One side of a tapping arm's wrist is needed, 300 a year. Take the lower link pin as the origin, x forward and z up; the inner face lies 30 mm to the left of the wrist's middle plane, at y = 30. Two 12 mm link pins end in this side at (0, 0) and (0, 86), each drawn in by an M8 screw from outside. An M8 screw at (0, 43) holds a stop bar. A steel cross bar at z = 61 takes M8 screws at x = 37 and 61 and 5 mm dowels at x = 49 and 78. The head tilts on a 20 mm pivot at (58, 15). The links, 59.9 mm wide over their bushes, slide in from behind. A cable duct passes at x = 97. Cutting the largest thread puts 2.3 kN along x at the pivot and about 1.3 kN on a link pin.

All the interfaces lie in one plane, so this is a plate: 12 mm 6061-T6, milled and anodised black. It spans x = -13 to 83 and z = -11 to 104, which puts metal round every hole and leaves 14 mm to the duct.

The thickness comes from the link pins. Each sits in a seat 7 mm deep, and the 5 mm left behind it, with an 8.4 mm hole, carries the screw's head. The pin bears with 1,300 / (12 x 7) = 15 MPa and the pivot with 2,300 / (20 x 12) = 10 MPa, low for this alloy.

Clearance holes of 9 mm for the M8 screws can't place the cheek, so the two dowels do. Their holes are blind, 7.5 mm deep from the inside, and bored with the pin seats from that face.

The links have only 0.1 mm to spare in the 60 mm gap. A 1 mm lead-in along the rear inner edge guides them in.

CAD program (CadQuery, mm):

```python
"""Plain cheek."""

import cadquery as cq

CLEAR = {3: 3.4, 4: 4.5, 5: 5.5, 6: 6.6, 8: 9, 10: 11}  # ISO 273, medium
LEAD_IN = 0.5  # chamfer at the mouth of each seat and on each shaft end
PLAY = 0.04  # half of it goes on the hole that a dowel slips into

GAP, CHEEK_T = 60, 12
FORK_W = GAP + 2 * CHEEK_T
PIN_D = 12
PIN_SPAN = 86
PIN_SINK = 7
PIN_SCREW_HOLE = 8.4
ENTRY = 1
CHEEK_X, CHEEK_Z, CHEEK_R, CHEEK_NOSE_R = (-13, 83), (-11, 104), 8, 35
PIVOT_X = 58
PIVOT_Z = 15
PIVOT_D = 20
BAR_Z = 61
BAR_SCREWS_X = (37, 61)
BAR_DOWELS_X, BAR_DOWEL_D, BAR_DOWEL_L = (49, 78), 5, 12

(x0, x1), (z0, z1) = CHEEK_X, CHEEK_Z
inner = cq.Workplane("XZ", origin=(0, GAP / 2, 0))
outer = cq.Workplane("XZ", origin=(0, FORK_W / 2, 0))
pins = [(0, z) for z in (0, PIN_SPAN)]

plate = (
    cq.Workplane("XY", origin=(x0, GAP / 2, z0))
    .box(x1 - x0, CHEEK_T, z1 - z0, centered=False)
    .edges("|Y and (<X or <Z)")
    .fillet(CHEEK_R)
    .edges("|Y and >X and >Z")
    .fillet(CHEEK_NOSE_R)
)

# The holes from the inner face: dowels, and the link pins' seats.
plate = (
    plate.copyWorkplane(inner)
    .pushPoints([(x, BAR_Z) for x in BAR_DOWELS_X])
    .circle((BAR_DOWEL_D + PLAY / 2) / 2)
    .cutBlind(-(BAR_DOWEL_L / 2 + 1.5))
    .copyWorkplane(inner)
    .pushPoints(pins)
    .circle(PIN_D / 2)
    .cutBlind(-PIN_SINK)
    .faces("<Y")
    .edges("%CIRCLE")
    .filter(lambda e: e.IsClosed())
    .chamfer(LEAD_IN)
)

# The holes from the outer face: pivot, screws, link pins' screws.
plate = (
    plate.copyWorkplane(outer)
    .center(PIVOT_X, PIVOT_Z)
    .circle(PIVOT_D / 2)
    .cutBlind(CHEEK_T)
    .faces(">Y")
    .edges("%CIRCLE")
    .filter(lambda e: e.IsClosed())
    .chamfer(LEAD_IN)
    .copyWorkplane(outer)
    .pushPoints([(0, PIN_SPAN / 2)] + [(x, BAR_Z) for x in BAR_SCREWS_X])
    .circle(CLEAR[8] / 2)
    .cutBlind(CHEEK_T)
    .copyWorkplane(outer)
    .pushPoints(pins)
    .circle(PIN_SCREW_HOLE / 2)
    .cutBlind(CHEEK_T)
)

# The lead-in at the upright edge of the fork's gap
entry = (
    cq.Workplane("XY", origin=(x0, GAP / 2, z0))
    .polyline([(0, 0), (ENTRY, 0), (0, ENTRY)])
    .close()
    .extrude(z1 - z0)
)

result = plate.cut(entry)
```
